The serving robot's base is covered by a thin formed ABS skirt, painted outside, where no screw may show. It has to be held to the chassis plate at six places and come off again for service. Design the piece that sits at each place, inside the skirt.

Zero is the axis of a 4.5 mm hole in the 4 mm chassis plate, at the plate's top face. An M4 x 10 screw comes up through that hole. The skirt's inner face is 10 mm away at this height and leans toward the hole by 4° as it rises. In plan it is nearly flat, with a radius of about 560 mm.

If somebody lifts the 16 kg robot by one side of the skirt, three pieces share the weight, so each sees about 53 N along the screw. Indoor use; 300 pieces a year.

With no screw allowed through the skirt, the piece must be bonded to its inside and offer a thread from below. It is printed in ABS, the skirt's own plastic, so that a solvent cement joins the two. At 300 small blocks a year, printing needs no mould.

The block is 18 mm long, 16 deep and 14 high. Its bonding face leans 4° to match the wall. It can stay flat in plan, because a 560 mm radius departs from it by only 0.07 mm over 18 mm, which the glue fills.

The bond is about 18 x 14 = 252 mm². A pull of 53 N gives 0.2 MPa of shear, and its 10 mm lever adds about 0.9 MPa of peel at the edge.

A 5 mm hole runs right through. It takes a 6 mm long M4 heat-set insert from below, since service would soon wear out a thread in plastic. The screw reaches 6 mm past the plate, so it uses the whole insert.

The model, in FreeCAD:

```python
"""Skirt boss."""

import math

import FreeCAD as App
import Part
from FreeCAD import Vector

SKIRT_LEAN = 4
INSERT = (5, 6)
BOSS = (18, 16, 14)
BOSS_REACH = 10


def tan(degrees):
    return math.tan(math.radians(degrees))


long, deep, high = BOSS
profile = Part.makePolygon([
    Vector(-long / 2, BOSS_REACH - deep, 0),
    Vector(-long / 2, BOSS_REACH, 0),
    Vector(-long / 2, BOSS_REACH - high * tan(SKIRT_LEAN), high),
    Vector(-long / 2, BOSS_REACH - deep, high),
    Vector(-long / 2, BOSS_REACH - deep, 0),
])
boss = Part.Face(profile).extrude(Vector(long, 0, 0))
boss = boss.cut(Part.makeCylinder(INSERT[0] / 2, high))

result = boss
Part.show(result)
```
